Under the centre of a small quadcopter, four stiffening ribs meet on edge and must be held up against the deck above them; one part does this in each of 2,000 craft a year. With the craft's centre as datum, the ribs are 2 mm thick and lie at 45° to the axes, each with a tab 2 mm deep on its lower edge from 8 to 13 mm out, and two posts with M3 threads end level with those lower edges at x = ±9 mm. In a hard landing one rib tips about a point 39 mm out with 1,490 N mm and presses its inner end down on this part, whose room is limited by hexagonal posts 5.5 mm across flats, 23 mm out on both axes.

The part is a plate that bends between two screws, so its size is a balance. A larger plate reaches further out along the rib, and if the rib bears out there, its lever is shorter and the force higher.

I take a 30 mm square with 4 mm corners, in 2 mm phenolic laminate. A tipping rib drops most at its inner end, but a warped plate may meet it only at the corner, so I reckon with that worst case. The corner lies 19.6 mm out, and the rib would press there with 1,490 / 19.4 = 77 N. Across the line of the two screw holes, 77 N × 13.8 mm on 15.7 mm³ gives 67 MPa, against about 100 MPa for the laminate. The square also stays almost 5 mm clear of the hexagonal posts.

Four slots, 2.2 mm wide and 8.7 mm long, take the tabs and stop the ribs from swinging sideways. Everything is a through cut, so the plate is routed in one setting.

CAD program (build123d, mm):

```python
"""Clamp deck. Presses the ribs' inner ends up against the centre deck"""

from build123d import *

PLATE = 2
SLOT = 2.2  # takes a plate on edge
CORNER = 1.1  # least inside radius of a routed outline
M3_HOLE = 3.2
RIB_TAB = (8, 13)  # into both decks
CENTRE_POST_X = 9
CLAMP_HALF = 15


def tab_slots():
    with BuildSketch() as slots:
        with PolarLocations(sum(RIB_TAB) / 2, 4, 45):
            SlotCenterToCenter(RIB_TAB[1] - RIB_TAB[0] + CORNER + 0.4, SLOT)
    return slots.sketch


with BuildPart() as deck:
    with BuildSketch():
        RectangleRounded(2 * CLAMP_HALF, 2 * CLAMP_HALF, 4)
    extrude(amount=PLATE)
    extrude(tab_slots(), PLATE, mode=Mode.SUBTRACT)
    with Locations((CENTRE_POST_X, 0, PLATE), (-CENTRE_POST_X, 0, PLATE)):
        Hole(M3_HOLE / 2)

result = deck.part
```
